In the handle of a vacuum lifter, control air rises through a short chamber of 63.5 by 127 mm tube with a 3 mm wall, and this part closes the chamber's top. Measured along the long side from the chamber's middle, a handle tube of 57.15 mm outside and 53 mm bore stands on it at +22.5 mm and is welded airtight; at −33.5 mm a valve with an M36 × 1.5 thread and a 41 mm barrel screws in, and its 33.5 mm poppet must pass through to a port below. The vacuum reaches 40 kPa, and the operator pulls on the handle with up to 300 N.

The lid is a weld base for the handle tube and a nut for the valve, and the nut sets its thickness. In 9.53 mm S235 the M36 × 1.5 thread has six full turns. The vacuum adds only about 280 N over the chamber.

The plate is laser-cut to the chamber's outline, 63.5 by 127 mm with 6 mm corners, then drilled and tapped. The thread's core is about 34.4 mm, so the 33.5 mm poppet goes in with its valve and can be serviced from above.

The air hole is 50 mm, slightly under the tube's bore, so the tube's end rests fully on steel. About 3 mm of plate remains beside the tube on each long side for the weld. Between the two holes 13 mm of metal is left, and the valve's barrel clears the tube by nearly 7 mm.

CAD program (build123d, mm):

```python
"""Riser lid."""

from collections import namedtuple
from build123d import *

LOW = (Align.CENTER, Align.CENTER, Align.MIN)
Z = Vector(0, 0, 1)
Cut = namedtuple("Cut", "section length start end", defaults=(0, 0))  # a sawn length along z, with its mitres
Bore = namedtuple("Bore", "at along d depth pitch blind", defaults=(0, False))  # a drilled hole, tapped if it has a pitch


def box_section(w, h, wall, r):
    return {"type": "box", "w": w, "h": h, "wall": wall, "r": r}


SHEET_10 = 9.53
WALL, CORNER = 3, 6  # of the chamber's tube
M36_FINE = (36, 1.5)
RISER, RISER_Y = Cut(box_section(63.5, 127, WALL, CORNER), 30), -22.5  # the chamber, which leads the air from the valve's port to the handle tube; RISER_Y and SHUT_OFF_Y count from that tube's axis
DROP_PORT = 50
SHUT_OFF_Y = -56
RISER_LID_HOLES = [Bore((0, SHUT_OFF_Y - RISER_Y, SHEET_10), -Z, M36_FINE[0], SHEET_10 + 15, M36_FINE[1])]


def pilot(bore):
    """Diameter and full depth of the drill that makes the hole, or goes before its tap."""
    if bore.pitch:
        return round(bore.d - bore.pitch + 0.01, 1) if bore.d < 14 else round((bore.d - bore.pitch) * 2) / 2, bore.depth + 3 * bore.pitch * bore.blind
    return bore.d, bore.depth


def drill(bores):
    """Takes holes out of the part that is being built; a blind one ends in its pilot drill's point."""
    for bore in bores:
        with Locations(Plane(bore.at, z_dir=bore.along)):
            Cylinder(bore.d / 2, bore.depth, align=LOW, mode=Mode.SUBTRACT)
            if bore.blind:
                d, depth = pilot(bore)
                Cylinder(d / 2, depth, align=LOW, mode=Mode.SUBTRACT)
                with Locations((0, 0, depth)):
                    Cone(d / 2, 0, 0.3 * d, align=LOW, mode=Mode.SUBTRACT)


def end_plate(w, h, r, thickness, hole=0):
    with BuildPart() as plate:
        with BuildSketch():
            RectangleRounded(w, h, r)
            if hole:
                Circle(hole / 2, mode=Mode.SUBTRACT)
        extrude(amount=thickness)
    return plate.part


with BuildPart() as lid:
    add(end_plate(RISER.section["w"], RISER.section["h"], CORNER, SHEET_10))
    drill([Bore((0, -RISER_Y, 0), Z, DROP_PORT, SHEET_10), *RISER_LID_HOLES])

result = lid.part
```
